A drawer in our robot cart must report that it is shut. An inductive M12 switch with 8 mm range looks squarely at the side of the tray, and it needs a target there.

Take the tray's rim as height zero and its outer side face as depth zero. The switch's tip is 14 mm out from that face, centred 9 mm below the rim. The cabinet wall is 19 mm out. The drawer slide fills the gap from 26 mm below the rim downward. The tray's side is steel tube with a 2.5 mm wall, reached from outside. When shut, the drawer may rest several millimetres either way along its travel.

The arm's camera also looks for this piece from above, against a white tray. There are no loads beyond knocks. 360 a year.

An 8 mm inductive switch wants a steel target about 24 mm square, three times its range. I use S235 flat bar, 30 mm high and 50 mm long. The length leaves 13 mm either way for where the drawer comes to rest. The height runs from 24 mm below the rim to 6 mm above it, which centres the piece on the switch and clears the slide by 2 mm.

At 10 mm thick, its face comes within 4 mm of the switch's tip: half the range, and still enough air for a tray that runs slightly askew.

Two M5 screws, one above the other, hold it to the tube wall and stop it turning. Their heads sit in counterbores 5 mm deep, flush with the face, so nothing stands into the gap. The bar is sawn, drilled and blackened, and the black shows up against the white tray.

CAD program (build123d, mm):

```python
"""Switch dog."""

from build123d import *

DOG_L = 50
DOG_T = 10
DOG_Z = (-24, 6)
DOG_SCREWS = (-7.5, -18)
CLEAR = {2.5: 2.9, 3: 3.4, 4: 4.5, 5: 5.5, 6: 6.6, 8: 9, 10: 11}
Y = Vector(0, 1, 0)
CUT = Mode.SUBTRACT
STANDING = (Align.CENTER, Align.CENTER, Align.MIN)


def block(x0, x1, y0, y1, z0, z1, mode=Mode.ADD):
    with Locations(((x0 + x1) / 2, (y0 + y1) / 2, (z0 + z1) / 2)):
        Box(abs(x1 - x0), abs(y1 - y0), abs(z1 - z0), mode=mode)


def facing(point, way):
    return Plane(point, z_dir=way).location


def rods(d, points, way, length, mode=Mode.ADD):
    with Locations(*[facing(p, way) for p in points]):
        Cylinder(d / 2, length, align=STANDING, mode=mode)


def holes(d, points, way, depth):
    rods(d, points, way, depth, CUT)


with BuildPart() as part:
    block(-DOG_L / 2, DOG_L / 2, -DOG_T, 0, *DOG_Z)
    holes(CLEAR[5], [(0, 0, z) for z in DOG_SCREWS], -Y, DOG_T)
    holes(9.5, [(0, -DOG_T, z) for z in DOG_SCREWS], Y, 5)

result = part.part
```
